Grain spilt inside a rotary distributor ends up on a round floor at the foot of a conical dish. The same floor carries the bearing of the vertical shaft that turns the spout.

Datum: shaft axis and upper face.
- Shaft 35 mm. A rubber lip seal turns with it and runs on the upper face, out to 25 mm radius.
- Bearing unit underneath: 90 mm front to back, two 16 mm holes 130 mm apart, left and right. It must be free to find the shaft before it is tightened. Side force up to 1,000 N.
- Dish: its foot stands on the upper face at 120 mm radius.
- Supporting cone below: 245 mm outside.
- A brush sweeps the upper face, out to about 116 mm radius, and rakes spill outward.
- A 60.3 mm pipe takes the spill away from the back, leaning outward 15° as it goes down.

Needed: 120 a year.

Everything on top must be flush for the brush, and the spill has to leave as far out as possible.

The plate is an 8 mm S235 disc of 245 mm, laser-cut. The dish stands on it with a narrow ledge left for the weld. The shaft passes through a 38 mm bore with 1.5 mm all round, and the lip seal covers the gap.

Two 12 mm holes, 130 mm apart, are countersunk for M10 screws, so the brush passes over the heads. An M10 screw in the bearing's 16 mm hole lets the unit shift 3 mm. Friction then holds it: at a coefficient of 0.15, 1,000 N needs 6.7 kN of clamping from both screws, which M10 gives easily.

The spill hole is 58 mm, centred 87 mm behind the axis. It reaches 116 mm radius, 4 mm short of the dish's foot, and the pipe under it still clears the bearing unit by about 11 mm.

CAD program (FreeCAD, mm):

```python
"""Hub plate. Z = 0 is the lower face on the shaft axis; the upper face, the brief's datum, is at Z = 8."""

import FreeCAD as App
import Part
from FreeCAD import Vector

THICK = 8
FLOOR_D = 245
DUST_HOLE = 58
DUST_Y = 87
SHAFT_D = 35
BEARING_BOLTS = 130
SUNK_HEAD = 2.24  # ISO 10642: head over shank
BEARING_HOLES = [(-BEARING_BOLTS / 2, 0), (BEARING_BOLTS / 2, 0)]

result = Part.makeCylinder(FLOOR_D / 2, THICK)
result = result.cut(Part.makeCylinder(SHAFT_D / 2 + 1.5, THICK))
result = result.cut(Part.makeCylinder(DUST_HOLE / 2, THICK, Vector(0, DUST_Y, 0)))

head_r = 10 * SUNK_HEAD / 2
for x, y in BEARING_HOLES:  # sunk, so that the floor brush passes over them
    result = result.cut(Part.makeCylinder(12 / 2, THICK, Vector(x, y, 0)))
    # 90 degree countersink: as deep to its tip as its radius
    result = result.cut(Part.makeCone(0, head_r, head_r, Vector(x, y, THICK - head_r)))

Part.show(result)
```
